- Where the lead leaves a small servo, a tug or a sharp bend must not reach the solder joints inside.
- The lead is three joined wires, 1.3 mm each, side by side.
- Datum: the lead's axis at the wall's outer face.
- The wall is 1.2 mm thick. Its opening, 5.4 wide and 2.6 high, is split between two case pieces that close on each other vertically.
- Behind the wall there is a slot 7.0 mm wide and 1.2 deep, whose floor is 1.3 mm below the axis.
- A moulding gate mark lies on the wall just above the opening, within 1.8 mm of the axis, and should be hidden.
- The part is threaded onto the lead before soldering.
- 50,000 a year, up to 60 °C.

The closing case can do the gripping if the part is soft, so I mould it in TPE. Its neck is 3.0 mm high in a 2.6 mm opening; the 0.4 mm of squeeze presses it onto the wires.

A tug could pull the part out with the wires, so a flange 6.8 mm wide and 1 mm thick sits in the slot behind the wall and holds it. The wires themselves are held by the squeeze alone. Underneath it ends 1.3 mm below the axis, because the slot's floor is there.

Outside, a second flange of 6.8 x 3.6 mm covers the opening and the gate mark. From it a nose runs 5 mm along the lead and tapers from 6.2 x 3.2 to 5.2 x 2.5 mm. It gets softer toward its end, so the wires bend in a curve and not at the wall.

The channel is a 3.9 x 1.3 mm slot, the outline of the three wires. A slide in the mould forms it.

The part in FreeCAD (millimetres):

```python
"""Strain relief. Its origin is on the lead, in the case's outer face."""

import math

import FreeCAD as App
import Part
from FreeCAD import Vector

WALL = 1.2
LEAD_WIRE_D = 1.3
FLANGE_W, FLANGE_H, FLANGE_T = 6.8, 3.6, 1.3
NOSE_ROOT_W, NOSE_ROOT_H, NOSE_W, NOSE_H, NOSE_L = 6.2, 3.2, 5.2, 2.5, 5
NECK_W, NECK_H, NECK_SQUEEZE, KEEPER_T = 5.4, 2.6, 0.4, 1


def window(width, height, y, z, r=0.3):
    """A rounded rectangle across the lead."""
    x0, x1 = -width / 2, width / 2
    z0, z1 = z - height / 2, z + height / 2
    d = r * (1 - math.sqrt(0.5))
    outline = [
        Part.LineSegment(Vector(x0 + r, y, z0), Vector(x1 - r, y, z0)),
        Part.Arc(Vector(x1 - r, y, z0), Vector(x1 - d, y, z0 + d), Vector(x1, y, z0 + r)),
        Part.LineSegment(Vector(x1, y, z0 + r), Vector(x1, y, z1 - r)),
        Part.Arc(Vector(x1, y, z1 - r), Vector(x1 - d, y, z1 - d), Vector(x1 - r, y, z1)),
        Part.LineSegment(Vector(x1 - r, y, z1), Vector(x0 + r, y, z1)),
        Part.Arc(Vector(x0 + r, y, z1), Vector(x0 + d, y, z1 - d), Vector(x0, y, z1 - r)),
        Part.LineSegment(Vector(x0, y, z1 - r), Vector(x0, y, z0 + r)),
        Part.Arc(Vector(x0, y, z0 + r), Vector(x0 + d, y, z0 + d), Vector(x0 + r, y, z0)),
    ]
    return Part.Wire([curve.toShape() for curve in outline])


flange = Part.Face(window(FLANGE_W, FLANGE_H, 0, 0)).extrude(Vector(0, -FLANGE_T, 0))
nose = Part.makeLoft(
    [window(NOSE_ROOT_W, NOSE_ROOT_H, -FLANGE_T, 0), window(NOSE_W, NOSE_H, -FLANGE_T - NOSE_L, 0)],
    True,  # solid
    True,  # ruled
)
# The closed case squeezes the neck onto the wires, and traps the inner flange
neck = Part.Face(window(NECK_W, NECK_H + NECK_SQUEEZE, 0, 0)).extrude(Vector(0, WALL, 0))
keeper = Part.Face(
    window(FLANGE_W, (FLANGE_H + NECK_H) / 2, WALL, (FLANGE_H - NECK_H) / 4)
).extrude(Vector(0, KEEPER_T, 0))
relief = flange.multiFuse([nose, neck, keeper]).removeSplitter()

# Channel for the three wires
y = -FLANGE_T - NOSE_L
r = LEAD_WIRE_D / 2
x = 3 * LEAD_WIRE_D / 2 - r
slot = [
    Part.LineSegment(Vector(-x, y, -r), Vector(x, y, -r)),
    Part.Arc(Vector(x, y, -r), Vector(x + r, y, 0), Vector(x, y, r)),
    Part.LineSegment(Vector(x, y, r), Vector(-x, y, r)),
    Part.Arc(Vector(-x, y, r), Vector(-x - r, y, 0), Vector(-x, y, -r)),
]
channel = Part.Face(Part.Wire([curve.toShape() for curve in slot])).extrude(
    Vector(0, NOSE_L + FLANGE_T + WALL + KEEPER_T, 0)
)

result = relief.cut(channel)
Part.show(result)
```
